If a three-wheeled reach truck leans over a rear corner, a prop there must meet the ground before the truck falls. It hangs under a floor plate 125 mm above the ground, from an M16 thread 19 mm deep, and must clear the ground by about 20 mm in normal travel; a ballast slab comes within 36 mm of the thread's axis. It may take 27 kN, scrapes over concrete and wet dock floors, and has to be changeable from below, with 400 needed a year.

The prop wears by design, so it is a plain turned piece on one screw. Mild steel S235 is enough: its lower ring, 48 mm outside and 27 inside, carries 27 kN at 22 MPa.

It is 105 mm long, which leaves 20 mm to the ground, and 60 mm across, which leaves 6 mm to the ballast slab. The upper face spreads the load on the floor plate, so the screw holds the prop up but doesn't carry the truck. It does hold the prop straight when that scrapes: at a friction of 0.5, 13.5 kN drags at the foot, 105 mm below the plate, which makes 1.42 kNm. The load on the upper face, 29 mm in radius, holds back 0.78 kNm, and the screw must clamp with 22 kN for the rest. Tightened to 210 Nm it clamps with about 80 kN.

An M16 × 80 socket screw sits in a counterbore 26 mm wide and 43 mm deep. Its 16 mm head stays 27 mm above the rubbing face, so wear doesn't reach it soon. The screw then enters the floor plate's thread by 18 mm. A 6 mm chamfer round the foot lets it slide over joints in the concrete instead of catching.

CAD program (build123d, mm):

```python
"""Foot. Stops the truck from leaning over a rear corner. z = 0 is its rubbing face, 20 mm above the ground."""

import math
from build123d import *

CLEAR = {3: 3.4, 4: 4.5, 5: 5.5, 6: 6.6, 8: 9, 10: 11, 12: 13.5, 16: 17.5, 20: 22}
SOLE_Z = 125
FOOT_Z = 20
FOOT_BORE = 43
HERE = Location()


def outline(corners):
    """A sketch through corners (u, v), or (u, v, radius) where they are rounded."""
    points, runs = [Vector(*c[:2]) for c in corners], []
    for k, (p, c) in enumerate(zip(points, corners)):
        if len(c) > 2 and c[2]:
            a, b = (points[k - 1] - p).normalized(), (points[(k + 1) % len(points)] - p).normalized()
            half = math.acos(a.dot(b)) / 2
            back = c[2] / math.tan(half)
            runs.append((p + a * back, p + (a + b).normalized() * (c[2] / math.sin(half) - c[2]), p + b * back))
        else:
            runs.append((p,))
    edges = []
    for before, run in zip(runs[-1:] + runs, runs):
        if (run[0] - before[-1]).length > 1e-5:
            edges.append(Edge.make_line(before[-1], run[0]))
        if len(run) == 3:
            edges.append(Edge.make_three_point_arc(*run))
    return Face(Wire(edges))


def spin(rows, at=HERE, mode=Mode.ADD):
    """A body of revolution about z, through rows of (diameter, z[, radius])."""
    section = outline([(r[0] / 2, *r[1:]) for r in rows]).moved(at * Location(Plane.XZ))
    revolve(section, Axis.Z.located(at), mode=mode)


high = SOLE_Z - FOOT_Z
with BuildPart() as p:
    spin([(27, 0), (48, 0), (60, 6), (60, high - 1), (58, high), (CLEAR[16], high), (CLEAR[16], FOOT_BORE), (26, FOOT_BORE), (26, 0.5)])

result = p.part
```
